Felt rings outside each bearing of a stirrer's motor store its oil. They need a cover that keeps them in place while the shaft points down for hours. Heights are from the motor's end face.

- Felt: two rings, each 30.8 mm outside, 15.3 mm inside and 5 mm thick, stacked on the face and lightly squeezed.
- A 14 mm fibre slinger on the shaft, at 7.5 to 8.5 mm, throws oil into the felt. It is pushed on after the cover is fitted.
- Fixing points: four 2 mm rivets on a 40 mm circle, with 3.5 mm heads.
- Room: 12.5 mm high, below a fan, and 51 mm across, inside a ring of air holes.
- The inner side of each bearing needs a cover for equal felts, with one more hole for an oil tube. One set of draw tools must make both.
- The motor's end may reach about 100 °C, an estimate.
- Two per motor: 6,000 a year.

A flanged cup suits the felts and the rivets, and it can be drawn from 0.8 mm DC01, which stands the heat. The inner cover comes from the same draw tools and is only pierced differently.

The cup is 32 mm outside and 10 mm high. Inside that leaves 30.4 mm by 9.2 mm, so the felts are squeezed by 0.4 mm across and 0.8 mm in height and can't shift.

The hole in the floor is 15 mm. The 14 mm slinger passes it with 0.5 mm all round, so it can go on last. The hole is also smaller than the felt's 15.3 mm bore, so with the shaft down the felt lies fully on the floor and soaks up what the slinger throws.

The flange is 46 mm across. Its 2 mm bend radius ends 18 mm from the axis, and the rivet heads start at 18.25 mm, so they sit flat.

The part in OpenSCAD (millimetres):

```openscad
// Oil cap.

$fn = 96;

CAP_D = 32;
CAP_H = 10;
CAP_T = 0.8;
CAP_R = 2;
CAP_FLANGE = 46;
CAP_HOLE = 15;
RIVET_CIRCLE = 20;
RIVET_ANGLE = 72;
RIVET_HOLE = 2.1;
eps = 0.1;

function arc(centre, r, from, to, steps = $fn / 4) =
    [for (i = [0:steps])
        let (a = from + (to - from) * i / steps)
        centre + r * [cos(a), sin(a)]];

module rivet_places(turn = RIVET_ANGLE) {
    for (i = [0:3])
        rotate([0, 0, turn + i * 90])
            translate([RIVET_CIRCLE, 0, 0])
                children();
}

// Through hole along the axis of the cap
module hole(d) {
    translate([0, 0, -eps])
        cylinder(d = d, h = CAP_H + 2 * eps);
}

module cap_pressing() {
    bend = CAP_R + CAP_T;                           // outer radius of both bends
    crown = [CAP_D / 2 - bend, CAP_H - bend];       // centre of the bend at the top
    foot = [CAP_D / 2 + CAP_R, bend];               // centre of the bend at the flange

    rotate_extrude()
        polygon(concat(
            [[0, CAP_H]],
            arc(crown, bend, 90, 0),
            arc(foot, CAP_R, 180, 270),
            [[CAP_FLANGE / 2, CAP_T], [CAP_FLANGE / 2, 0]],
            arc(foot, bend, 270, 180),
            arc(crown, CAP_R, 0, 90),
            [[0, CAP_H - CAP_T]]
        ));
}

difference() {
    cap_pressing();
    hole(CAP_HOLE);
    rivet_places()
        hole(RIVET_HOLE);
}
```
